A robot's base, 720 x 440 with corners of 42, needs a cover in two pieces, and this one closes the back and one long side. It spans from 34 to 180 over the ground and rests on a steel plate whose top is at 177. From the base's middle, M4 threads in that plate lie at (-200, 176), (260, -100) and (300, 60). A cabinet stays above it on a rectangular wall, whose faces are at x = 228 and y = 162. A scanner's neck, 48 across, rises at (303, 168), and a second scanner stands in the opposite corner, at (-303, -168). Bumpers round the ends reach up to 41, outside the cover. It has to come off outward with cabinet and scanner in place. Corner lights, 11 high, sit at 131; the two in the corners without a scanner are each bonded to one piece and end in the other's opening. Fifty are made a year, and they are wiped daily.

With the cabinet in place the cover can't lift off, so it rises 10, which clears the bumpers by 3, and then draws out along the diagonal. Both pieces have to rise together, because the lights at the seam lock them to each other in height. The draw along the diagonal decides the top. It is cut back to 2 mm from the wall, and the scanner's hole becomes a slot of 49.4 that runs inward along the same diagonal.

The shell is vacuum-formed from ABS, 3 thick. At 50 a year a simple forming tool is enough. It asks for 1° of draft and edges blended at 7, and a bevel of 16 from a height of 158 leads into the top.

The seam runs through the two corners that have no scanner, with half a millimetre taken off this piece. Openings for the lights and three 5.5 holes are routed afterwards. The wide holes take up the spread of a formed part on M4 screws.

The part in FreeCAD (millimetres):

```python
"""Rear cover."""

import math
import FreeCAD as App
import Part
from FreeCAD import Vector

WIDE = {4: 5.5, 6: 7, 8: 10}  # clearance holes where a weldment, a rolled or a formed piece sets the place
LENGTH, WIDTH, CORNER_R = 720, 440, 42
COVER_Z, COVER_CREASE, COVER_TOP, COVER_BEVEL, COVER_T = 34, 158, 180, 16, 3
COVER_DRAFT = 1  # degrees
COVER_BLEND = 7
COVER_PLAY, COVER_GAP = 2, 1  # round the riser; between the cover's two halves, which meet in the corners that have no scanner
COVER_SEAM = -math.degrees(math.atan2(WIDTH / 2 - CORNER_R, LENGTH / 2 - CORNER_R))
COVER_DRAW = 100
COVER_SCREWS = [(-200, 176), (260, -100), (300, 60)]  # of the rear half, reached through the cabinet's floor
LIGHT_Z = 131
LIGHT_H = 11
LIGHT_LEG = 76
SCANNER_X = 303
SCANNER_Y = 168
SCANNER_NECK_D = 48
RISER_FRONT = -297
RISER_REAR = 228
RISER_W = 324
UP = Vector(0, 0, 1)
DOWN = Vector(0, 0, -1)
CORNERS = [(-1, 1), (1, -1), (1, 1)]  # those that the rear half reaches


def rounded_rectangle(length, width, radius, z):
    x, y = length / 2 - radius, width / 2 - radius
    arcs = [
        Part.makeCircle(radius, Vector(sx * x, sy * y, z), UP, angle, angle + 90)
        for sx, sy, angle in ((1, 1, 0), (-1, 1, 90), (-1, -1, 180), (1, -1, 270))
    ]
    edges = []
    for arc, following in zip(arcs, arcs[1:] + arcs[:1]):
        start = arc.valueAt(arc.LastParameter)
        end = following.valueAt(following.FirstParameter)
        edges += [arc, Part.makeLine(start, end)]
    return Part.Wire(edges)


def slot(p, q, d, way):
    """A slot of width d with its end radii about p and q, extruded by way."""
    along = (q - p).normalize() * (d / 2)
    aside = along.cross(way).normalize() * (d / 2)
    edges = [
        Part.LineSegment(p + aside, q + aside).toShape(),
        Part.Arc(q + aside, q + along, q - aside).toShape(),
        Part.LineSegment(q - aside, p - aside).toShape(),
        Part.Arc(p - aside, p - along, p + aside).toShape(),
    ]
    return Part.Face(Part.Wire(edges)).extrude(way)


def cover_inset(z):
    return (z - COVER_Z) * math.tan(math.radians(COVER_DRAFT))


def cover_body(wall=0.0, bottom=COVER_Z):
    """The drawn shape with its bevel, or what lies so far inside it."""
    crease = cover_inset(COVER_CREASE)
    lean = math.atan2(COVER_BEVEL, COVER_TOP - COVER_CREASE)
    rows = [
        (bottom, cover_inset(bottom) + wall),
        (COVER_CREASE - wall * math.tan(lean / 2), crease + wall),
        (COVER_TOP - wall, crease + COVER_BEVEL + wall * math.tan(math.pi / 4 - lean / 2)),
    ]
    wires = [
        rounded_rectangle(LENGTH - 2 * inset, WIDTH - 2 * inset, CORNER_R - inset, z)
        for z, inset in rows
    ]
    body = Part.makeLoft(wires, True, True)
    return body.makeFillet(COVER_BLEND - wall, [e for e in body.Edges if e.BoundBox.ZMin > COVER_Z + 20])


def corner_light(sx, sy):
    """A corner light's slot, cut along the corner's diagonal."""
    out = Vector(sx, sy, 0).normalize()
    across = Vector(-sy, sx, 0).normalize() * ((LIGHT_LEG * math.sqrt(2) - LIGHT_H) / 2)
    start = Vector(sx * (LENGTH / 2 - CORNER_R), sy * (WIDTH / 2 - CORNER_R), LIGHT_Z) - out * 20
    return slot(start - across, start + across, LIGHT_H, out * (2 * CORNER_R))


def cover_opening():
    """What is cut from the top of the half, so that it draws off past riser and scanner."""
    x0, x1 = RISER_FRONT - COVER_PLAY, RISER_REAR + COVER_PLAY
    y, away = RISER_W / 2 + COVER_PLAY, -COVER_DRAW
    points = [(x1, y), (x0, y), (x0 + away, y + away), (x0 + away, away - y), (x1 + away, away - y), (x1, -y)]
    corners = [Vector(px, py, COVER_TOP) for px, py in points]
    riser = Part.Face(Part.makePolygon(corners + corners[:1])).extrude(DOWN * (2 * COVER_T))
    riser = riser.makeFillet(6, [e for e in riser.Edges if e.BoundBox.ZLength > COVER_T])
    scanner = Vector(SCANNER_X, SCANNER_Y, COVER_TOP)
    neck = slot(scanner + Vector(away, away, 0), scanner, SCANNER_NECK_D + 1.4, DOWN * (2 * COVER_T))
    return riser.fuse(neck)


tub = cover_body().cut(cover_body(COVER_T, COVER_Z - 1))
tub = tub.cut(cover_opening())
for sx, sy in CORNERS:
    tub = tub.cut(corner_light(sx, sy))
for x, y in COVER_SCREWS:
    tub = tub.cut(Part.makeCylinder(WIDE[4] / 2, COVER_T + 2, Vector(x, y, COVER_TOP - COVER_T - 1)))

# the half is drawn with its seam along x
half = tub.rotated(Vector(0, 0, 0), UP, -COVER_SEAM)
half = half.cut(Part.makeBox(2 * LENGTH, LENGTH + COVER_GAP / 2, COVER_TOP + 1, Vector(-LENGTH, -LENGTH, 0)))

result = half.removeSplitter()
Part.show(result)
```
